Standing body of a lathe live centre, 2,000 a year. Positions are mm from the taper's gauge line, plus toward the point.

The shank enters a Morse 4 quill (31.267 at 0, 0.05194 per mm) and ends at -97.5 against a 25 mm cap head. Cap or drawbar needs 20 mm of M14x2. The head starts at +6.5 and may be 70 across.

From the front enter:
- needle bearing 22x16, back at -30
- spindle tail, 22 thick to -6.8, then 16, ending at -31
- thrust bearing 42x11, back at 28.3
- bearing 47x16, back at 40.3; its outer ring must slide and never bottom
- M50x1 ring, 7.5 long, seated at 58.5
- pressed cover, 50.26 across, from 66 to the head's face at 69

Loads: 5,700 N across the 47 bearing, 2,760 N opposite across the 22, 6,800 N backward. Coolant.

Everything but the cap or drawbar enters from the front, so the bores step down from the mouth: 50.2, M50, 47, 43, 23 and 22. That lets me grind all the seats in one holding on the finished taper, which keeps them in line with it.

I turn the body from 42CrMo4 and induction harden only the taper, to 52 HRC, so it resists scoring while the threads stay soft. At the gauge line the 23 mm tail bore leaves 4.1 mm of wall. The bending there is 5,700 x 48.3 / 2,120 = 130 MPa, which this steel carries easily. A 2 mm radius eases the corner under the head.

The head is 61 mm across, with at least 6 mm of wall around the large bearing. Behind that seat the bore runs on for 2 mm as a relief: the wheel runs out there, and the outer ring cannot bottom. A second relief ends the ring thread. The M14 thread is 24 deep. The 60° centring mouth cuts into its first 3.5, which leaves 20.5 of full thread.

CAD program (CadQuery, mm):

```python
"""Housing."""

from math import copysign, radians, tan
import cadquery as cq

GAUGE_D, TAPER, SHANK_L = 31.267, 0.05194, 102.5
HEAD_BACK = 6.5
NECK_R = 2  # radius under the head
DRAWBAR_D, DRAWBAR_PITCH, DRAWBAR_L = 14, 2, 24
SHANK_CENTRE_D = 16  # 60 degree mouth that the shank is turned and ground on
HEAD_D, HEAD_L = 61, 62.5
BEVEL_L, FRONT_BEVEL, REAR_BEVEL, RIM_R = 12, 15, 18, 0.6
BAND_L, GROOVE_DEPTH = 12.5, 0.75
MOUTH_D, MOUTH_L = 50.2, 3  # the dust cover's seat
RELIEF_W, RELIEF_DEPTH = 2, 0.3  # behind the ring thread and the bearing seat
THRUST_POCKET_D = 43
TAIL_BORE_D, TAIL_BORE_END = 23, -11
NEEDLE_Z = -30  # the shoulder that the needle bearing's cup is pressed up to
END_ROOM_D, END_ROOM_L = 19, 2  # room for the spindle's end
POINT_ANGLE = 60
RING_D = 50
RING_L = 7.5
CAP_T = 5
BEARING_D = 47
BEARING_W = 16
THRUST_H = 11
NEEDLE_CUP_D = 22
SPACER_T = 1
SPRING_H = 2.2
CUP_FIT = 0.015
SEAT_PLAY = 0.004  # the outer ring slides under the spring
CORNER_R = 0.5  # at the ground shoulders, under the bearings' own corners
EDGE = 0.2
LEAD_L = 1
LEAD_ANGLE = 15
DRILL_ANGLE = 140


def flare(length, angle):
    """Change of diameter along a cone of this angle a side."""
    return 2 * length * tan(radians(angle))


def cone_l(change, included):
    """Length of a cone of this included angle for a change of diameter."""
    return change / 2 / tan(radians(included / 2))


def taper_d(z):
    return GAUGE_D + TAPER * z


SHANK_END = CAP_T - SHANK_L
FACE = HEAD_BACK + HEAD_L
REAR_BAND, FRONT_BAND = HEAD_BACK + BEVEL_L, FACE - BEVEL_L
GROOVE_BACK, GROOVE_FRONT = REAR_BAND + BAND_L, FRONT_BAND - BAND_L
COVER_Z = FACE - MOUTH_L
RING_Z = COVER_Z - RING_L  # the step that the ring is screwed down on
THREAD_END = RING_Z + RELIEF_W
SHOULDER = RING_Z - SPRING_H  # of the spindle, level with the front bearing's face
BEARING_Z = SHOULDER - BEARING_W
SPACER_Z = BEARING_Z - SPACER_T
FLOOR = SPACER_Z - THRUST_H
SEAT_END = BEARING_Z - RELIEF_W  # the outer ring never bottoms, so the thrust bearing takes the thrust
NEEDLE_SEAT_FRONT = TAIL_BORE_END - cone_l(TAIL_BORE_D - NEEDLE_CUP_D, 2 * LEAD_ANGLE)
END_ROOM_Z = NEEDLE_Z - END_ROOM_L
FACE_D, BACK_D = HEAD_D - flare(BEVEL_L, FRONT_BEVEL), HEAD_D - flare(BEVEL_L, REAR_BEVEL)
GROOVE_D = HEAD_D - 2 * GROOVE_DEPTH
BEARING_SEAT_D = BEARING_D + SEAT_PLAY  # 47 H5
NEEDLE_SEAT_D = NEEDLE_CUP_D - CUP_FIT  # 22 N6


def section(*corners):
    """Half section through corners (diameter, z), to revolve."""
    return cq.Workplane("XZ").polyline([(d / 2, z) for d, z in corners]).close()


def bore(d, z0, z1):
    """Plain cylinder to cut away."""
    return cq.Workplane("XY", origin=(0, 0, z0)).circle(d / 2).extrude(z1 - z0)


def rims(body, *corners):
    """The round edges at corners (diameter, z)."""
    return body.edges("%CIRCLE").filter(
        lambda edge: any(abs(2 * edge.radius() - d) < 1e-3 and abs(edge.Center().z - z) < 1e-3 for d, z in corners)
    )


def drilled(d, mouth, bottom):
    """Half section of a hole that ends in the drill's point."""
    return section((0, mouth), (0, bottom + copysign(cone_l(d, DRILL_ANGLE), bottom - mouth)), (d, bottom), (d, mouth))


def centre_hole(d, z):
    return section((0, z), (d, z), (0, z + cone_l(d, POINT_ANGLE)))


neck, back_rim, front_rim = (taper_d(HEAD_BACK), HEAD_BACK), (BACK_D, HEAD_BACK), (FACE_D, FACE)
housing = section((0, SHANK_END), (taper_d(SHANK_END), SHANK_END), neck, back_rim,
                  (HEAD_D, REAR_BAND), (HEAD_D, FRONT_BAND), front_rim, (0, FACE)).revolve()
housing = rims(housing, neck).fillet(NECK_R)
housing = rims(housing, back_rim, front_rim).fillet(RIM_R)
housing = rims(housing, (taper_d(SHANK_END), SHANK_END)).chamfer(EDGE)

# groove between the bands
housing = housing.cut(
    section((HEAD_D, GROOVE_BACK), (HEAD_D, GROOVE_FRONT), (GROOVE_D, GROOVE_FRONT - GROOVE_DEPTH),
            (GROOVE_D, GROOVE_BACK + GROOVE_DEPTH)).revolve()
)

# mouth, ring thread, bearing seat, their reliefs, and the thrust bearing's pocket
for d, z0, z1 in [(MOUTH_D, COVER_Z, FACE), (RING_D, THREAD_END, COVER_Z),
                  (RING_D + 2 * RELIEF_DEPTH, RING_Z, THREAD_END), (BEARING_SEAT_D, BEARING_Z, RING_Z),
                  (BEARING_D + 2 * RELIEF_DEPTH, SEAT_END, BEARING_Z), (THRUST_POCKET_D, FLOOR, SEAT_END)]:
    housing = housing.cut(bore(d, z0, z1))
housing = rims(housing, (MOUTH_D, FACE), (BEARING_SEAT_D, RING_Z)).chamfer(EDGE)
housing = rims(housing, (THRUST_POCKET_D, SEAT_END)).chamfer(LEAD_L)

# room for the tail, the needle bearing's seat with its lead-in, and room for the spindle's end
housing = housing.cut(
    section((0, FLOOR), (TAIL_BORE_D, FLOOR), (TAIL_BORE_D, TAIL_BORE_END), (NEEDLE_SEAT_D, NEEDLE_SEAT_FRONT),
            (NEEDLE_SEAT_D, NEEDLE_Z), (0, NEEDLE_Z)).revolve()
)
housing = housing.cut(drilled(END_ROOM_D, NEEDLE_Z, END_ROOM_Z).revolve())
housing = rims(housing, (THRUST_POCKET_D, FLOOR), (NEEDLE_SEAT_D, NEEDLE_Z)).fillet(CORNER_R)

# tapping hole, drawbar thread and its mouth
housing = (
    housing
    .cut(bore(DRAWBAR_D - DRAWBAR_PITCH, SHANK_END, END_ROOM_Z))
    .cut(bore(DRAWBAR_D, SHANK_END, SHANK_END + DRAWBAR_L))
    .cut(centre_hole(SHANK_CENTRE_D, SHANK_END).revolve())
)

result = housing
```
